An underwater robot has a round pressure hull with a deck plate above and a belly plate below. Both plates run on past the main frame at bow and stern, and need a prop off the hull there. Design that prop; one design serves both ends.

- Hull: 149 mm outside diameter over the last 95 mm at each end, where the props sit, and 150 mm between. The end caps' flanges are 150 mm too, and go on after the props. It must slide in endwise and must not be squeezed.
- From the hull's axis, the deck's underside is 82 mm up and the belly plate's top 83 mm down.
- Deck screws: M4, 40 mm to each side of the centre.
- Belly screws: at the stern M5, 45 mm to each side. At the bow M5, 27 mm to each side; these also hold a gripper's clamp under the belly plate.
- Worst load: 580 N downward at the gripper's screws.
- Fresh and salt water.
- 40 a year.

The prop has to reach both plates and hang on the hull without gripping it, so I make it a closed ring with flat head and foot. It is laser-cut from 12 mm 6061-T6 plate, thick enough to take M5 threads in its edge, and anodised against the water.

The bore is 149.6 mm, which leaves 0.3 mm all round for sliding on. The ring's outside radius is 81 mm, so 6.2 mm remain at the sides. There the gripper's pull gives a direct tension of 580 / (2 × 6.2 × 12) = 3.9 MPa. Bending counts for far more. I take the prop as an even thin ring of 77.9 mm mean radius, pulled at two opposite points. The moment at the sides is then 0.182 × 580 × 77.9 = 8,220 N mm, which gives 8,220 / (12 × 6.2² / 6) = 107 MPa. At the middle of the head, where 7.2 mm remain, it is 0.318 × 580 × 77.9 = 14,370 N mm, which gives 14,370 / (12 × 7.2² / 6) = 139 MPa. 6061-T6 yields at about 240 MPa, so the ring holds.

The head and foot are 102 mm wide, to take in the screws at 40 and 45 mm. At those places the bore has curved away and leaves enough metal for blind threads. At 27 mm only 13 mm are left, so those two holes run through into the bore. All three pairs are in every piece, and bow and stern use the ones they need.

CAD program (CadQuery, mm):

```python
"""Hanger. x runs across the hull, y up and z along it. The origin lies 12 mm above the hull's axis; sizes named Z are heights along y."""

import math
import cadquery as cq

PITCH = {2: 0.4, 3: 0.5, 4: 0.7, 5: 0.8, 6: 1.0, 8: 1.25, 10: 1.5, 20: 1.5}
FRAME_THREAD = 15
BELLY_THREAD = 11
DECK_THREAD = 10
BULKHEAD_T = 12
HANGER_R = 81
HANGER_HALF = 51
DECK_Z = 70
BELLY_Z = -95
BELLY_BOLT_Y = 45
RING_PITCH = 54
HULL_Z = -12
BAND_D = 149
SIDES = (1, -1)


def tan(degrees):
    return math.tan(math.radians(degrees))


def tapped(size, depth):
    """Blind threads; the tap drill goes three pitches deeper.

    The hole runs up y from the origin and ends in the drill's point.
    """
    drill_r = (size - PITCH[size]) / 2
    drill_depth = depth + 3 * PITCH[size]
    return (
        cq.Workplane("XY")
        .polyline([
            (0, 0),
            (size / 2, 0),
            (size / 2, depth),
            (drill_r, depth),
            (drill_r, drill_depth),
            (0, drill_depth + drill_r * tan(31)),
        ])
        .close()
        .revolve(360, (0, 0, 0), (0, 1, 0))
    )


part = (
    cq.Workplane("XY", origin=(0, HULL_Z, 0))
    .circle(HANGER_R)
    .extrude(BULKHEAD_T / 2, both=True)
    .union(
        cq.Workplane("XY", origin=(0, (DECK_Z + BELLY_Z) / 2, 0))
        .box(2 * HANGER_HALF, DECK_Z - BELLY_Z, BULKHEAD_T)
    )
    .edges("|Z")
    .filter(lambda edge: abs(edge.Center().x) < HANGER_HALF + 1)
    .fillet(2)
    .cut(
        cq.Workplane("XY", origin=(0, HULL_Z, 0))
        .circle(BAND_D / 2 + 0.3)
        .extrude(BULKHEAD_T, both=True)
    )
)

head_hole = tapped(4, DECK_THREAD).rotate((0, 0, 0), (1, 0, 0), 180)
belly_hole = tapped(5, BELLY_THREAD)
for s in SIDES:
    part = part.cut(head_hole.translate((s * 40, DECK_Z, 0)))
    part = part.cut(belly_hole.translate((s * BELLY_BOLT_Y, BELLY_Z, 0)))

foot_holes = (
    cq.Workplane("ZX", origin=(0, BELLY_Z, 0))
    .pushPoints([(0, s * RING_PITCH / 2) for s in SIDES])
    .circle(5 / 2)
    .extrude(FRAME_THREAD)
)

result = part.cut(foot_holes)
```
